A wafer lift hangs from a vacuum chamber by this piece, which holds its slide parallel to the lift axis. Datum: where that axis meets the chamber face. Distances run down from the face and sideways from the axis.

- Chamber: four 10-32 screws at ±23.5, ±23.5 mm, which must stay captive; their threaded part is 16 mm long. Two 5 mm pins at ±33 mm, 32.5 mm toward the slide.
- Bellows flange: 59 mm across and 7 mm thick, flush with the face; spigot 44.4 mm; four M3 on a 51 mm circle, on the centrelines.
- Slide: 50 mm wide, from 84 to 187 mm down, base 34 mm off the axis; M4 screws at 95.5 and 175.5 mm, ±12 mm.
- End housings, 49.4 mm wide, extend the slide to 72.5 and 238.5 mm, 0.3 mm clear of its base plane.
- Leg pin: 2.5 × 12 mm, 64 mm down and 15 mm to one side, pressed in to stand 6.3 mm proud toward the axis.
- Load: 850 N along the axis at a stall; little tilt in work.
- Room: 100 × 110 mm across.
- 200 a year, in room air.

The axis runs 34 mm off the slide's base, so a stall bends whatever joins slide and chamber. I mill an L from one block of 6061-T6, with no joint to go out of square. The long leg is 26 mm thick, 23.5 mm under the slide. There 850 N makes about 39 N m and only about 6 MPa, screw holes included; the thickness is for stiffness.

The slide's seat is 2.5 mm deep. One shoulder locates the rail and the other stands 0.5 mm off. The seat begins at 67.5 mm, so its 4.5 mm corner radii end before the front housing.

The short leg is 25.4 mm thick. Each mounting hole is opened to 5.2 mm for 19 mm from the chamber face, and the last 6.4 mm is tapped. A screw's 16 mm of thread passes the tapped part, then turns free and can't fall out. The flange gets a 59.2 mm recess and a 44.5 mm bore, cut in one set-up with the chamber face.

The model, in CadQuery:

```python
"""Bracket. x runs down from the chamber face; z = 0 is the long leg's back, and the lift axis lies at y = 0, z = 57.5."""

import math
import cadquery as cq

PITCH = {3: 0.5, 4: 0.7}
DRILL_POINT = 140
LEAD_IN = 0.5
TIGHT = 0.02  # dowel reamers are this much under size


def along_x(x, z):
    """The plane at x that faces the chamber, for holes that run down the axis."""
    return cq.Plane(origin=(x, 0, z), xDir=(0, -1, 0), normal=(-1, 0, 0))


def level(z):
    return cq.Plane(origin=(0, 0, z), xDir=(1, 0, 0), normal=(0, 0, 1))


def drills(plane, at, d, depth, drill, drill_depth):
    """The solids that cut equal blind holes, with their mouths on the plane."""
    drill = round(20 * drill) / 20
    point = drill / 2 / math.tan(math.radians(DRILL_POINT / 2))
    tool = (
        cq.Workplane("XZ")
        .polyline([
            (0, 0),
            (d / 2, 0),
            (d / 2, -depth),
            (drill / 2, -depth),
            (drill / 2, -drill_depth),
            (0, -drill_depth - point),
        ])
        .close()
        .revolve(360, (0, 0), (0, 1))
        .val()
    )
    return cq.Workplane(plane).pushPoints(at).eachpoint(lambda loc: tool.moved(loc), True)


def ream(plane, at, d, depth):
    return drills(plane, at, d, depth, d - 0.2, depth + 0.8)


def tap(plane, at, d, depth):
    return drills(plane, at, d, depth, d - PITCH[d], depth + 2 * PITCH[d])


def four(x, y):
    return [(-x, -y), (x, -y), (-x, y), (x, y)]


ROD_Z, SCREW_Z = 57.5, 39.5
FLANGE_D = 59
FLANGE_T = 7
FLANGE_SCREWS = [(25.5, 0), (0, 25.5), (-25.5, 0), (0, -25.5)]
LEG_BORE = 44.5
RAIL_X = 84
RAIL_L = 103
RAIL_W = 50
RAIL_BOTTOM = -16
RAIL_BOLTS = [(RAIL_L / 2 + x, y) for x, y in four(40, 12)]
BRACKET_L, BRACKET_W, LONG_LEG, SHORT_LEG, HEEL = 235.5, 82.5, 26, 25.4, 6.5
SEAT_X, SEAT_Z, SEAT_PLAY, SEAT_R = 67.5, SCREW_Z + RAIL_BOTTOM, 0.5, 4.5  # the rail lies against the near shoulder
RECESS_D = FLANGE_D + 0.2
MOUNT_BOLTS = four(23.5, 23.5)
MOUNT_FREE_L = 19
MOUNT_THREAD_D, MOUNT_FREE_D = 4.83, 5.2  # 4.83 is 10-32 UNF

legs = (
    cq.Workplane("XZ")
    .polyline([(0, HEEL), (HEEL, 0), (BRACKET_L, 0), (BRACKET_L, LONG_LEG), (SHORT_LEG, LONG_LEG), (SHORT_LEG, ROD_Z), (0, ROD_Z)])
    .close()
    .extrude(BRACKET_W / 2, both=True)
)
crown = (
    cq.Workplane("YZ")
    .moveTo(-BRACKET_W / 2, ROD_Z)
    .threePointArc((0, ROD_Z + BRACKET_W / 2), (BRACKET_W / 2, ROD_Z))
    .close()
    .extrude(SHORT_LEG)
)
seat = (
    cq.Workplane("XY", origin=(SEAT_X, -RAIL_W / 2, SEAT_Z))
    .box(BRACKET_L + 2 * SEAT_R - SEAT_X, RAIL_W + SEAT_PLAY, LONG_LEG - SEAT_Z, centered=False)
    .edges("|Z")
    .fillet(SEAT_R)
)
bore = (
    cq.Workplane("XZ", origin=(0, 0, ROD_Z))
    .polyline([
        (0, 0),
        (0, RECESS_D / 2 + 0.3),
        (0.3, RECESS_D / 2),
        (FLANGE_T, RECESS_D / 2),
        (FLANGE_T, LEG_BORE / 2 + LEAD_IN),
        (FLANGE_T + LEAD_IN, LEG_BORE / 2),
        (SHORT_LEG, LEG_BORE / 2),
        (SHORT_LEG, 0),
    ])
    .close()
    .revolve(360, (0, 0), (1, 0))
)

flange_threads = tap(along_x(FLANGE_T, ROD_Z), FLANGE_SCREWS, 3, 7.5)
locating_holes = ream(along_x(0, 25), [(-33, 0), (33, 0)], 5 - TIGHT, 9.5)
seat_threads = tap(level(SEAT_Z), [(RAIL_X + x, y) for x, y in RAIL_BOLTS], 4, 10)
leg_pin_hole = ream(level(LONG_LEG), [(64, -15)], 2.5 - TIGHT, 5.7)

result = (
    legs.union(crown)
    .cut(seat)
    .cut(bore)
    .copyWorkplane(cq.Workplane(along_x(0, ROD_Z)))
    .pushPoints(MOUNT_BOLTS)
    .cboreHole(MOUNT_THREAD_D, MOUNT_FREE_D, MOUNT_FREE_L)
    .cut(flange_threads)
    .cut(locating_holes)
    .cut(seat_threads)
    .cut(leg_pin_hole)
)
```
